Fingers pull this lever to drive the push rod of a caulking gun. It turns 40.5° on a 6 mm rivet through a frame boss 13 mm in diameter and 12.8 mm wide. Measured from that pivot with the lever open, a second 6 mm rivet lies 11 mm back and 15 mm up; it carries a roller 8 mm in diameter and 13.8 mm long, which pushes a plate with up to 2,000 N. The hand needs a lever ratio of at least 6:1 at the tip. When closed, the lever must stop against the front edge of the handle, 20 mm behind and 88 mm below the pivot; the handle's upper front is up to 12.6 mm wide and passes inside the lever. It is used outdoors with bare or gloved hands, and 100,000 are made each year.

The roller's arm is 18.6 mm, so a tip 122 mm from the pivot gives 6.5:1; at 2,000 N the hand pulls about 305 N there. The shape is a curved, hollow blade with a fork at its top, which at this volume is a die casting in A380, powder coated.

The fork is 14 mm wide inside at the pivot, clear of both boss and roller. Its cheeks are 3.75 mm thick there, which makes the trigger 21.5 mm wide. The hollow opens backward with 1.5° of draft, so one slide forms fork and blade together, and the handle's upper front has room to enter.

A rib across the hollow, 90 mm from the pivot, lands flat on the handle and ends the stroke. The front edges are rounded over 3 to 4.5 mm where the fingers press. Both cheeks are drilled together at 6.1 mm, so that the rivets stand square.

The model, in CadQuery:

```python
"""Trigger, open: x runs backward from the frame's nose, y up from the push rod's axis, z across from the middle plane. The pivot lies at PIVOT."""

import math
import cadquery as cq

PIVOT, PIN = (33.5, -33.5), (44.5, -18.5)
RIVET_HOLE = 6.1
RIVET_GRIP = 21.5
TRIGGER_THICK, FORK_INSIDE, SLIDE_ANGLE, SLIDE_DRAFT = RIVET_GRIP / 2, 7, -20, 1.5
TRIGGER_OUTLINE = [
    (44.5, -10, 2.5), (38, -12.3, 2.5), (31, -20.3, 3), (24, -26.5, 3), (16.5, -30, 3.5), (8, -31.5, 3.5), (0, -32, 3), (-3.5, -36.5, 2.5),
    (-1, -42.5, 2.5), (2, -49, 3), (0, -55, 3.5), (-5, -65, 4), (-11, -79, 4.5), (-17, -96.5, 4.5), (-21, -112, 4), (-26.5, -125, 3), (-30.5, -132, 2),
    (-32, -136, 1.8), (-29.5, -139, 1.8), (-25.5, -137.5, 1.8), (-21.5, -133, 2), (-15.5, -125, 2), (-6, -111, 2), (0.5, -96.5, 2), (5.5, -81.5, 2),
    (12, -69, 2), (21.5, -58, 2), (33.5, -47.5, 2), (42.5, -38, 2), (49, -28.5, 2), (52.7, -20, 2.5), (51, -13, 2.5)]
TRIGGER_HOLLOW = [(12, -25, 0), (13, -34.5, 1.5), (0, -35.5, 1.5), (6.5, -48.5, 8), (-7, -77, 120),
                  (-16.5, -107.5, 1.5), (-7, -111.5, 0.5), (-9.7, -115.8, 0.5), (-18.2, -113.2, 1.5),  # the rib that lands flat on the grip
                  (-22.5, -127, 1.5), (110, -185, 0), (150, -29, 0), (22, 5, 0)]
EDGE_SHAPE = [(0, 0), (0.4, 0.1), (0.7, 0.27), (0.9, 0.55), (0.98, 0.82), (1, 1)]  # share of the thickness, share of the edge's width
GATE_FLAT = 0.4  # the gate is trimmed off a small flat on the tip
LABEL_AT, LABEL_SIZE, LABEL_ANGLE, LABEL_DEEP = (-1.8, -84.5), (27, 4.5), 67, 0.3


def outline(corners):
    """A closed polyline with rounded corners (x, y, radius), from a sharp first corner."""
    sketch = cq.Workplane("XY").moveTo(*corners[0][:2])
    for before, corner, after in zip(corners, corners[1:], corners[2:] + corners[:1]):
        point, radius = cq.Vector(*corner[:2]), corner[2]
        if not radius:
            sketch = sketch.lineTo(point.x, point.y)
            continue
        back = (cq.Vector(*before[:2]) - point).normalized()
        ahead = (cq.Vector(*after[:2]) - point).normalized()
        half = back.getAngle(ahead) / 2
        start = point + back * (radius / math.tan(half))
        end = point + ahead * (radius / math.tan(half))
        middle = point + (back + ahead).normalized() * (radius / math.sin(half) - radius)
        sketch = sketch.lineTo(start.x, start.y).threePointArc((middle.x, middle.y), (end.x, end.y))
    return sketch.close()


def pocket(face, floor, lean):
    """The steel that sinks a drafted pocket down to floor, where it has the size of face."""
    length, width = face
    spread = 2 * TRIGGER_THICK * math.tan(math.radians(lean))
    return (
        cq.Workplane("XY", origin=(0, 0, floor))
        .rect(length, width)
        .workplane(offset=TRIGGER_THICK)
        .rect(length + spread, width + spread)
        .loft(ruled=True)
    )


def trigger_blade():
    """The trigger's outside, lofted from the parting line to its flat sides."""
    points = [cq.Vector(x, y) for x, y, _ in TRIGGER_OUTLINE]
    runs = [0]
    for a, b in zip(points, points[1:] + points[:1]):
        runs.append(runs[-1] + (b - a).Length)
    rim = cq.Edge.makeSpline(points, periodic=True, parameters=runs)
    inward = [cq.Vector(0, 0, 1).cross(rim.tangentAt(run, mode="parameter")) * row[2] for run, row in zip(runs, TRIGGER_OUTLINE)]
    levels = [[p + way * share + cq.Vector(0, 0, high * TRIGGER_THICK) for p, way in zip(points, inward)] for high, share in EDGE_SHAPE]
    wires = [cq.Wire.assembleEdges([cq.Edge.makeSpline(level, periodic=True, parameters=runs)]) for level in levels]

    slide = math.radians(SLIDE_ANGLE)
    up = cq.Vector(-math.sin(slide), math.cos(slide), 0)
    tip = min(rim.positions([k / 2000 for k in range(2000)]), key=up.dot)
    gate = cq.Workplane(cq.Plane(tip + up * GATE_FLAT, (0, 0, 1), up)).rect(50, 50).extrude(-5)
    label = (
        pocket(LABEL_SIZE, TRIGGER_THICK - LABEL_DEEP, lean=10)
        .rotate((0, 0, 0), (0, 0, 1), LABEL_ANGLE)
        .translate((*LABEL_AT, 0))
    )
    return (
        cq.Workplane(obj=cq.Solid.makeLoft(wires))
        .cut(gate)
        .mirror("XY", union=True)
        .cut(label)
    )


def trigger_hollow():
    """The fork's slot and the blade's hollow, which widen backward."""
    cheek = (
        cq.Workplane("XY", origin=(*PIVOT, FORK_INSIDE))
        .transformed(rotate=(0, 0, SLIDE_ANGLE))
        .transformed(rotate=(0, -SLIDE_DRAFT, 0))
        .rect(600, 600)
        .extrude(50)
    )
    return (
        outline(TRIGGER_HOLLOW)
        .extrude(2 * TRIGGER_THICK)
        .cut(cheek)
        .faces(">Z")
        .edges()
        .fillet(1.2)
        .mirror("XY", union=True)
    )


rivets = cq.Workplane("XY").pushPoints([PIVOT, PIN]).circle(RIVET_HOLE / 2).extrude(RIVET_GRIP, both=True)

result = trigger_blade().cut(trigger_hollow()).cut(rivets)
```
